A cart deck of 10 mm plate lies on cross members, with 300 mm clear between one and the next, and on two side beams 950 mm apart. Two lines of short supports are to break up each bay, 160 mm either side of the cart's middle. Design that support. It meets the deck's underside on top. Its outer end meets a flat upright face that reaches at least 200 mm below the deck; its inner end meets only the 8 mm edge of a cross member's top flange. The payload presses on the deck with 98 kPa, and each support carries a strip about 318 mm wide, so 9.3 kN spread along it. Twelve go into a cart, 720 a year.

Only the outer end can be held firmly, so I treat the piece as a cantilever: 31 N/mm over 300 mm bends it with 31 x 300² / 2 = 1.4 kN m. A 50 x 6 mm flat on edge would reach 560 MPa and yield.

I take a channel, 100 x 50 x 6 mm, in S235. Its section modulus is about 33 cm³, so the stress is near 42 MPa. That margin suits loads that are dropped rather than set down. The back stands upright, and the 50 mm upper flange lies flat under the plate. At 100 mm deep it takes half the cross members' depth.

Each piece is sawn square to 300 mm and welded to the deck and to the upright face. There are no holes or notches, so one saw stop makes all 720.

CAD program (CadQuery, mm):

```python
"""Stringer, drawn on end: its length runs along z, its back lies in y = 0 and its flanges point to +y. In the cart x stands upright."""

import cadquery as cq

CROSS_W = 75
CROSS_PITCH = 375
STRINGER_H = 100
STRINGER_W = 50
STRINGER_T = 6
STRINGER_L = CROSS_PITCH - CROSS_W
back = STRINGER_H
flange = STRINGER_W
wall = STRINGER_T
length = STRINGER_L

result = (
    cq.Workplane("XY")
    .box(back, flange, length, centered=(True, False, True))
    .cut(
        cq.Workplane("XY", origin=(0, wall, 0))
        .box(back - 2 * wall, flange, length, centered=(True, False, True))
    )
)
```
